The male section of a worn cup plugs in from above and is pulled off by hand for washing. Design its base, which makes the connections. x runs from the cup's rear, y from its middle, z from its underside.

- Recess in the cup: floor at z = 122, top at 145, from x = 135, 50 wide, open to the front.
- O-ring sockets in its floor: 9 mm for urine at (146, 16), 5 mm for water at (156, -12), both 9 deep or more.
- Bowl below: inside 36 wide, from x = 178 forward. An air valve in its back wall, 21 across at z = 104.5, must be kept from splashes but not blocked.
- Tube above, glued in: neck 52.5 x 44.9, 8 deep, from x = 138.
- Spray nozzle, glued in from below: 5.9 x 13.9, at (185.8, 0).
- Front seal: two 5.6 mm rubber pegs at y = ±12, z = 130.

500 a year.

A hand presses this in without seeing the sockets, so it must find its own way. I make an open box in ABS with 2 mm walls, 49.2 mm wide, which leaves 0.4 mm a side in the recess. Three guides reach 36 mm below its floor and enter the bowl before the spigots reach their O-rings.

The rear guide has a second job. It is 22 mm wide and hangs across the air valve, about 1.5 mm clear of the bowl's back wall, so it takes the splashes while air passes round it.

The urine spigot is 8.9 mm at its root with a 6 mm bore, the water spigot 4.9 mm with 2 mm. Both taper slightly for the mould, to 8.7 and 4.7 mm, and end in a 1 mm chamfer at 45°. Roots of 9.1 and 5.1 mm would be 0.1 mm larger than the sockets and bind about 5 mm too high. Square tips would have under 0.15 mm a side to enter, while the box can still stand 0.5 mm off to a side and 0.7 mm to the rear, together 0.9 mm. The chamfers make it 1.1 mm, which leads the spigots into the rings. Nothing stops the box toward the recess's open front, so the hand has to keep it against the back wall as it presses. The water bore goes on up into a short stub for a tube inside the box.

The tube's neck drops into the open top. A rounded slot takes the spray nozzle, and two 5 mm holes in the front wall grip the seal's pegs. Box, guides and spigots all lie along the mould's pull; one slide forms the peg holes.

The model, in build123d:

```python
"""Adapter."""

import math
from build123d import *

CUT = Mode.SUBTRACT
END = Plane.YZ  # sketches in y and z; heights run toward +x


def tan(degrees):
    return math.tan(math.radians(degrees))


def outline(corners, grow=0.0):
    """A closed outline through corners (x, y) or (x, y, radius), moved outward by grow."""
    points = [Vector(c[0], c[1]) for c in corners]
    hand = math.copysign(1, sum(a.X * b.Y - b.X * a.Y for a, b in zip(points, points[1:] + points[:1])))
    bends = []
    for k, point in enumerate(points):
        before, after = (point - points[k - 1]).normalized(), (points[(k + 1) % len(points)] - point).normalized()
        turn = math.atan2(before.cross(after).Z, before.dot(after))
        out = Vector(before.Y + after.Y, -before.X - after.X).normalized() * hand
        point += out * (grow / math.cos(turn / 2))
        convex = math.copysign(1, turn * hand)
        radius = max(corners[k][2] + grow * convex, 0.3) if len(corners[k]) > 2 and corners[k][2] else 0
        leg = radius * math.tan(abs(turn) / 2)
        bends.append((point - before * leg, point - out * (convex * radius * (1 / math.cos(turn / 2) - 1)), point + after * leg))
    edges = []
    for (start, middle, end), following in zip(bends, bends[1:] + bends[:1]):
        if (end - start).length > 1e-6:
            edges.append(Edge.make_three_point_arc(start, middle, end))
        if (following[0] - end).length > 1e-6:
            edges.append(Edge.make_line(end, following[0]))
    return Wire(edges)


def rect(x0, x1, y0, y1, radius=0):
    return [(x0, y0, radius), (x1, y0, radius), (x1, y1, radius), (x0, y1, radius)]


def centred(x, y, length, width, radius=0):
    return rect(x - length / 2, x + length / 2, y - width / 2, y + width / 2, radius)


def prism(corners, h0, h1, draft=0.0, grow=0.0, on=Plane.XY):
    """An outline extruded from height h0 to h1 over a plane; it narrows toward h1 by the draft."""
    first = on.offset(h0) * outline(corners, grow)
    if not draft:
        return Solid.extrude(Face(first), on.z_dir * (h1 - h0))
    return Solid.make_loft([first, on.offset(h1) * outline(corners, grow - abs(h1 - h0) * tan(draft))], ruled=True)


def rod(at, d, h0, h1, draft=0.0, on=Plane.XY):
    """A round of diameter d at height h0; it narrows toward h1 by the draft."""
    plane = Plane(on.from_local_coords((at[0], at[1], h0)), x_dir=on.x_dir, z_dir=on.z_dir * math.copysign(1, h1 - h0))
    length = abs(h1 - h0)
    return Solid.make_cone(d / 2, d / 2 - length * tan(draft), length, plane) if draft else Solid.make_cylinder(d / 2, length, plane)


def pad(corners, h0, h1, draft=0.0, grow=0.0, on=Plane.XY):
    add(prism(corners, h0, h1, draft, grow, on))


def pocket(corners, h0, h1, draft=0.0, grow=0.0, on=Plane.XY):
    add(prism(corners, h0, h1, draft, grow, on), mode=CUT)


def bosses(places, d, h0, h1, draft=0.0, on=Plane.XY):
    add([rod(at, d, h0, h1, draft, on) for at in places])


def holes(places, d, h0, h1, draft=0.0, on=Plane.XY):
    add([rod(at, d, h0, h1, draft, on) for at in places], mode=CUT)


FINE_DRAFT = 0.6
CUP_WALL = 2
BASIN_TOP = 122
RECEIVER_X, RECEIVER_TOP = 135, 145
URINE_PORT, WATER_PORT = (146, 16), (156, -12)  # in the receiver's floor
FLUSH_AT = (185.8, 0)
ADAPTER = rect(RECEIVER_X + 0.6, 193, -24.6, 24.6, 2.4)
SEAL_PEGS = [(y, 130) for y in (-12, 12)]

floor = BASIN_TOP + CUP_WALL
with BuildPart() as adapter:
    pad(ADAPTER, RECEIVER_TOP, BASIN_TOP, FINE_DRAFT)
    pocket(ADAPTER, RECEIVER_TOP, floor, FINE_DRAFT, -CUP_WALL)
    for guide in (rect(179.4, 181.6, -11, 11), rect(185, 192.5, -17, -14.8), rect(185, 192.5, 14.8, 17)):  # they slide down inside the bowl; the first shields the vacuum breaker
        pad(guide, BASIN_TOP + 1, 86, 0.5)
    for port, d in ((URINE_PORT, 8.9), (WATER_PORT, 4.9)):  # spigots, tapered for the mould; a chamfer leads them into the sockets' O-rings
        bosses([port], d, BASIN_TOP, BASIN_TOP - 8, FINE_DRAFT)
        bosses([port], d - 2 * 8 * tan(FINE_DRAFT), BASIN_TOP - 8, BASIN_TOP - 9, 45)
    holes([URINE_PORT], 6, floor, BASIN_TOP - 9, FINE_DRAFT)
    bosses([WATER_PORT], 4, floor, floor + 7, FINE_DRAFT)
    holes([WATER_PORT], 2, BASIN_TOP - 9, floor + 7)
    pocket(centred(*FLUSH_AT, 6, 14, 2.9), BASIN_TOP, floor)
    holes(SEAL_PEGS, 5, 189, 195, on=END)

result = adapter.part
```
